Stacked 76 mm high, these sheets form the stator core of a servo motor; 10,000 stacks a year take some two million of them. The stack is shrunk into an aluminium seat of 80 H7, and a 3 mm dowel reaches in from there to a radius of 38.2 mm at 0 degrees. An eight-pole rotor of 39.06 mm turns inside at up to 5,000 rpm, with a running gap of just under 0.5 mm. Twelve coils, each of 176 turns of 0.42 mm wire, are wound in place, one to a tooth, the first tooth at 0 degrees. The winding needle needs a lane 2 mm wide, and the insulation takes 0.25 mm on each slot wall. End caps locate by 1.9 mm pegs at a radius of 36.6 mm, at 60, 150, 210 and 300 degrees. Peak torque is 11.1 N m.

At 5,000 rpm the flux alternates at 333 Hz. Eddy loss goes with thickness squared, so the sheet is 0.35 mm M270-35A, 217 to a stack; 0.5 mm would double that loss. Two million a year suit a progressive die.

Each sheet is one closed ring, which takes the housing's squeeze without joints. It measures 80.09 mm outside, for a mean shrink of about 0.08 mm, and 40 mm inside, which leaves a gap of 0.47 mm.

The teeth are 5.8 mm wide. Neighbouring teeth peak a third of a cycle apart, so the yoke between them carries up to 1/√3, or 58%, of a tooth's flux. It needs 3.35 mm, and has 3.6 mm at its thinnest behind the slots. The slot mouths are 2.4 mm, to pass the needle. Each coil side gets 42.6 mm², of which the wire fills 57%.

The four 2.2 mm peg holes and the 3.1 mm dowel notch lie behind teeth, where the tooth's foot adds iron. Even so, the notch makes the yoke's narrowest path: 3.4 mm to the corners of the slots beside it, which is only just enough.

The peg holes fall short. A tooth's whole flux must pass its hole on both sides, through 2 × 2.3 = 4.6 mm of iron against 5.8 mm in the tooth, so four of the twelve teeth saturate there first. The pegs reach only 3 mm into the stack, so the die must punch these holes in just the ten sheets at each end, with punches that can be switched off for the other 197.

The part in build123d (millimetres):

```python
"""Stator lamination."""

from math import atan2, cos, degrees, radians, sin, tan
from build123d import *

HOUSING_AF = 88.6
STATOR_D = 80
TEETH = 12
LAMINATION_T = 0.35
HALF_PITCH = 180 / TEETH
STATOR_BORE, TOOTH_W, SHOE_ROOT, SHOE_TIP, SLOT_FLOOR, SLOT_MOUTH = 40, 5.8, 21.8, 20.6, 35.25, 2.4  # root and floor are measured along the tooth
SLOT_R, FLOOR_R = 0.6, 2
SHRINK_FIT = 0.09
PEG_CIRCLE = 73.2
PEG_HOLE = 2.2
PEG_ANGLES = (60, 150, 210, 300)
DOWEL_D = 3
DOWEL_L = 6
DOWEL_TIP = HOUSING_AF / 2 - 0.1 - DOWEL_L


def polar(radius, angle):
    return radius * cos(radians(angle)), radius * sin(radians(angle))


def turned_by(x, y, angle):
    return x * cos(radians(angle)) - y * sin(radians(angle)), x * sin(radians(angle)) + y * cos(radians(angle))


def outline(corners):
    """A face through corners (x, y), or (x, y, radius) where they are rounded."""
    with BuildSketch() as flat:
        Polygon(*[corner[:2] for corner in corners], align=None)
        for x, y, *radius in corners:
            if radius:
                fillet(flat.vertices().sort_by_distance((x, y, 0))[0], radius[0])
    return flat.sketch


PEG_AT = [polar(PEG_CIRCLE / 2, angle) for angle in PEG_ANGLES]


def both_sides(side):
    """Corners of an outline that is symmetric about the x axis, from those of its upper half; the last lies on the axis."""
    return side + [(x, -y, *radius) for x, y, *radius in reversed(side[:-1])]


def on_flank(along, inset=0):
    """A point of the slot about +x: so far along the tooth, and inset from its flank."""
    return turned_by(along, -TOOTH_W / 2 - inset, HALF_PITCH)


def slot_middle(along):
    return along / cos(radians(HALF_PITCH)), 0


SHOE_SLOPE = degrees(atan2(on_flank(SHOE_ROOT)[1] - SLOT_MOUTH / 2, on_flank(SHOE_ROOT)[0] - SHOE_TIP))


def slot_wall(inset=0, short=0):
    """Half the slot's wall, inset: from short of the shoe's tip, by the shoe's root and the tooth's foot, to the middle of the floor."""
    x, y = turned_by(short, -inset, SHOE_SLOPE)
    root = SHOE_ROOT + inset * tan(radians(SHOE_SLOPE - HALF_PITCH) / 2)
    return [(SHOE_TIP + x, SLOT_MOUTH / 2 + y), (*on_flank(root, inset), SLOT_R - inset), (*on_flank(SLOT_FLOOR - inset, inset), SLOT_R - inset),
            (*slot_middle(SLOT_FLOOR - inset), FLOOR_R - inset)]


def slot_corners():
    """One slot about +x, from inside the bore round to inside the bore."""
    return both_sides([(STATOR_BORE / 2 - 1, SLOT_MOUTH / 2), *slot_wall()])


def dowel_notch():
    floor, half = DOWEL_TIP - 0.2, DOWEL_D / 2 + 0.05
    return outline([(floor, -half, 0.3), (STATOR_D / 2 + 0.5, -half), (STATOR_D / 2 + 0.5, half), (floor, half, 0.3)])


with BuildPart() as lamination:
    with BuildSketch():
        Circle((STATOR_D + SHRINK_FIT) / 2)
        Circle(STATOR_BORE / 2, mode=Mode.SUBTRACT)
        with PolarLocations(0, TEETH, HALF_PITCH):
            add(outline(slot_corners()), mode=Mode.SUBTRACT)
        with Locations(*PEG_AT):
            Circle(PEG_HOLE / 2, mode=Mode.SUBTRACT)
        add(dowel_notch(), mode=Mode.SUBTRACT)
    extrude(amount=LAMINATION_T)

result = lamination.part
```
